- 300 a year of a mount for a 400 W servo motor, inside a robot arm where another drive sits close by.
- The motor must slide ±1.2 mm along X to tension its belt, pulled by a 180 N spring balance, and then be clamped.
- Datum: motor axis and seat face; the driven pulley lies toward +X.
- Motor, under the plate: 60 mm square flange, pilot Ø50 × 3, M5 screws from behind on Ø70 at 45°.
- Seat: M4 threads at X ±21, Y ±38; window X ±32.7, Y ±31.5.
- Room: 36.8 mm toward −X, where the other drive's plate begins at the near end of its own slide, and 47 mm to either side, narrowing to 46 mm at X +32.
- Belt pull acts 26.5 mm above the seat; motor torque peaks at 3.8 N m.
- Dry, under a cover.

The room is short along the belt and wider across it, so everything that can move to the sides does. The plate is 64 mm along X and 88 mm across. At the end of its slide it reaches 33.2 mm of the 36.8 available.

The clamping slots sit at Y ±38, beyond the window. The eyes for the spring balance go to the sides too. On the belt's line only 7 mm of metal lies between the Ø50 pilot and the edge, too little for a 6.5 mm hole. Two eyes at Y ±35 let a bridle pull evenly.

The outline, slots and eyes are laser cut from 6 mm S235. The pilot is bored afterwards for its fit, and four M5 threads are tapped. The M5 × 12 screws pass through the motor's 7 mm flange and engage 5 mm, one diameter, which is enough in steel. The plate is zinc plated. The slots are 4.5 mm wide for M4 screws. The belt's moment, 180 N × 26.5 mm = 4.8 N m, is small for four of them.

The model, in CadQuery:

```python
"""J3 motor plate."""

import cadquery as cq

LEAD = 0.5  # lead-in chamfer of seats and spigots
CLEAR = 4.5  # M4

# motor, 400 W
PILOT = 50
PCD = 70
SCREW = 5

# sliding motor plate; X is the way of the belt
THICK = 6
LENGTH, WIDTH, CORNER = 64, 88, 6
SLOTS = [(x, y) for x in (-21, 21) for y in (-38, 38)]
EYES = [(0, -35), (0, 35)]
TENSION = 1.2  # a plate slides this far each way; a spring balance in its eyes draws it with 180 N while it is screwed down

plate = (
    cq.Workplane("XY")
    .box(LENGTH, WIDTH, THICK, centered=(True, True, False))
    .edges("|Z")
    .fillet(CORNER)
)

plate = (
    plate.faces(">Z")
    .workplane(origin=(0, 0, 0))
    .pushPoints(SLOTS)
    .slot2D(2 * TENSION + CLEAR, CLEAR)
    .cutThruAll()
)

plate = (
    plate.faces(">Z")
    .workplane(origin=(0, 0, 0))
    .pushPoints(EYES)
    .hole(THICK + 0.5)
)

# motor seat, with its lead-in on the underside
plate = (
    plate.faces(">Z")
    .workplane(origin=(0, 0, 0))
    .hole(PILOT)
    .faces("<Z")
    .edges(cq.selectors.RadiusNthSelector(-1))
    .chamfer(LEAD)
)

plate = (
    plate.faces(">Z")
    .workplane(origin=(0, 0, 0))
    .polarArray(PCD / 2, 45, 360, 4)
    .hole(SCREW)
)

result = plate
```
